Two upright guides, 88 mm apart, let a robotic mower's cutting deck rise and fall by 40 mm inside the chassis. Each stands on an M5 threaded insert in a plastic floor boss. On its top lies a 2 mm steel bridge that carries the lift motor, held by an M4 × 8 screw. The deck's carriage slides on the guide with an 8.2 mm bore, 30 mm long, and its travel ends on the boss and on the bridge. If the deck catches a root, the carriage puts 36 N and 3.1 N m of bending into each guide at the bore's lower end. The space is closed but can be damp, and the guide must be tightened without marking its sliding face. Yearly need: 20,000.

Carriage length and travel add up to 30 + 40 = 70 mm, and that is the rod's length between its end faces. I start from ground 8 mm bar in stainless 303: the sliding face comes finished, it won't rust, and it turns easily.

The full section sees 3,100 / 50.3 = 62 MPa. At the bottom of the travel the moment reaches the foot and pulls on the stud with about 3,100 / 4 = 780 N; the insert's hold is to be tested. The foot is a 7 mm M5 stud with a relief at its root, so the rod's shoulder seats flat on the insert. The top is tapped M4, 10 mm deep, for the bridge's screw.

Pliers would score the sliding face. A 3 mm cross hole at half height takes a pin to tighten the rod instead. If it lies in the bending plane, about 22 mm³ of section modulus remains and sees 140 MPa, still below this steel's yield.

CAD program (build123d, mm):

```python
"""Guide rod. Its foot is an M5 stud with a relief, its top is tapped M4, and a pin through the cross hole tightens it."""

import math
from build123d import *

CUT_RANGE = (36, 76)
CARRIAGE_Z = 82
GUIDE_TOP = 112
ROD = 8
ROD_Z = (CUT_RANGE[0] + CARRIAGE_Z, CUT_RANGE[1] + GUIDE_TOP)


def outline(corners, z=0.0, grow=0.0):
    """A closed wire through corners (x, y, radius), listed anticlockwise, moved outward by grow."""
    ends = []
    for a, b, c in zip([corners[-1], *corners], corners, [*corners[1:], corners[0]]):
        u, v = (Vector(b[0] - a[0], b[1] - a[1]).normalized(), Vector(c[0] - b[0], c[1] - b[1]).normalized())
        turn = math.atan2(u.cross(v).Z, u.dot(v))
        out = (Vector(u.Y, -u.X) + Vector(v.Y, -v.X)).normalized()
        tip = Vector(b[0], b[1], z) + out * (grow / math.cos(turn / 2))
        r = max(b[2] + math.copysign(1, turn) * grow, 0.3) if len(b) > 2 and b[2] else 0
        leg = r * math.tan(abs(turn) / 2)
        ends.append((tip - u * leg, tip - out * math.copysign(r / math.cos(turn / 2) - r, turn), tip + v * leg))
    edges = []
    for (start, middle, end), following in zip(ends, [*ends[1:], ends[0]]):
        if (end - start).length > 1e-6:
            edges.append(Edge.make_three_point_arc(start, middle, end))
        edges.append(Edge.make_line(end, following[0]))
    return Wire(edges)


def peg(d, z0, z1, at=(0, 0), draft=0.0, on=Plane.XY):
    """A round boss or hole from z0, where it is d across, to z1, leaning in by draft degrees."""
    base = Plane(on.from_local_coords((*at, z0)), x_dir=on.x_dir, z_dir=on.z_dir * math.copysign(1, z1 - z0))
    high = abs(z1 - z0)
    return Solid.make_cone(d / 2, d / 2 - high * math.tan(math.radians(draft)), high, base) if draft else Solid.make_cylinder(d / 2, high, base)


def turned(profile):
    """A solid of revolution about Z from its half section (r, z), or (r, z, radius) at a rounded corner."""
    return Solid.revolve(Face(outline(profile)).rotate(Axis.X, 90), 360, Axis.Z)


ROD_STUD, ROD_TAP, ROD_PIN = 7, 10, (3, 35)

long = ROD_Z[1] - ROD_Z[0]
with BuildPart() as rod:
    add(turned([(0, -ROD_STUD), (1.9, -ROD_STUD), (2.5, 0.6 - ROD_STUD), (2.5, -1.6), (1.9, -1.6), (1.9, 0), (ROD / 2, 0), (ROD / 2, long - 0.5), (ROD / 2 - 0.5, long), (0, long)]))
    with Locations((0, 0, long)):
        Hole(2, ROD_TAP)
        Hole(1.65, ROD_TAP + 3)
    add(peg(ROD_PIN[0], -ROD, ROD, (0, ROD_PIN[1]), on=Plane.YZ), mode=Mode.SUBTRACT)

result = rod.part
```
